Turned by a small servo with up to 0.4 N m, this hub carries the spring-loaded arm of an outdoor camera wiper. The servo's 5 mm shaft stands 17.6 mm out of its seat and 7.6 mm out of the window's surround, with a flat 2 mm from its axis; the arm, 3.04 mm thick and 5 high, hinges on a 2 mm pin 8 mm ahead of the axis and 12.5 out from the surround, and its tail reaches 12.5 mm behind the axis. A spring 5 mm across and 7 long when fitted stands 8 mm behind the axis and ends 10 mm out under the tail, the arm must lift a few degrees for cleaning but no further, and 150 hubs are needed a year.

Everything lies along one line, so a short piece of flat bar suits: 6061, 12.7 x 14.3 mm, sawn to 25.5. It sits 1 mm clear of the surround, so it can't scrape.

A 3.175 mm slot along the top guides the arm. Its floor lies 7.6 mm out, level with the shaft's end, and does a second job: when the arm is lifted by about 7°, its tail meets the floor and stops before the spring is crushed.

The spring stands in a 5.5 mm pocket whose floor is 3 mm out, which gives the 7 mm fitted length. The hinge pin is pressed into a hole 0.02 mm under its size, so it needs no clips.

The shaft enters a 5 mm bore. An M3 set screw from the side bears on its flat and passes the torque, and lets the hub come off for service.

The part in CadQuery (millimetres):

```python
"""Wiper hub."""

import cadquery as cq

PRESS = 0.02  # the hinge pin's hole is made this much under the pin

WIPER_HUB, WIPER_HUB_ENDS, WIPER_HUB_LOW = (12.7, 14.287), (-13.5, 12), 1
WIPER_HUB_TOP, WIPER_SLOT, WIPER_SLOT_FLOOR, WIPER_SET_Z = WIPER_HUB_LOW + WIPER_HUB[1], 3.175, 7.6, 4.3
WIPER_PIN = 2
ARM_HALF = 2.5
ARM_HINGE = (8, 12.5)
SPRING_X = -8
SPRING_D = 5
SPRING_FITTED = 7
SPRING_TOP = ARM_HINGE[1] - ARM_HALF
SPRING_SEAT = SPRING_TOP - SPRING_FITTED

length = WIPER_HUB_ENDS[1] - WIPER_HUB_ENDS[0]

# Block, with the arm's slot along its top
hub = (
    cq.Workplane("XY", origin=(WIPER_HUB_ENDS[0], 0, WIPER_HUB_LOW))
    .box(length, WIPER_HUB[0], WIPER_HUB[1], centered=(False, True, False))
)
slot = (
    cq.Workplane("XY", origin=(WIPER_HUB_ENDS[0], 0, WIPER_SLOT_FLOOR))
    .box(length, WIPER_SLOT, WIPER_HUB_TOP - WIPER_SLOT_FLOOR, centered=(False, True, False))
)

# Spring pocket and shaft bore, open at the top
spring_pocket = (
    cq.Workplane("XY", origin=(SPRING_X, 0, SPRING_SEAT))
    .circle((SPRING_D + 0.5) / 2)
    .extrude(WIPER_HUB_TOP - SPRING_SEAT)
)
bore = cq.Workplane("XY").circle(5 / 2).extrude(WIPER_HUB_TOP + 1)

# Hinge pin hole across the hub, and the M3 set screw's hole from the front into the bore
hinge_hole = (
    cq.Workplane("XZ")
    .center(*ARM_HINGE)
    .circle((WIPER_PIN - PRESS) / 2)
    .extrude(WIPER_HUB[0], both=True)
)
set_screw_hole = cq.Workplane("XZ").center(0, WIPER_SET_Z).circle(3 / 2).extrude(WIPER_HUB[0])

result = hub.cut(slot).cut(spring_pocket).cut(bore).cut(hinge_hole).cut(set_screw_hole)
```
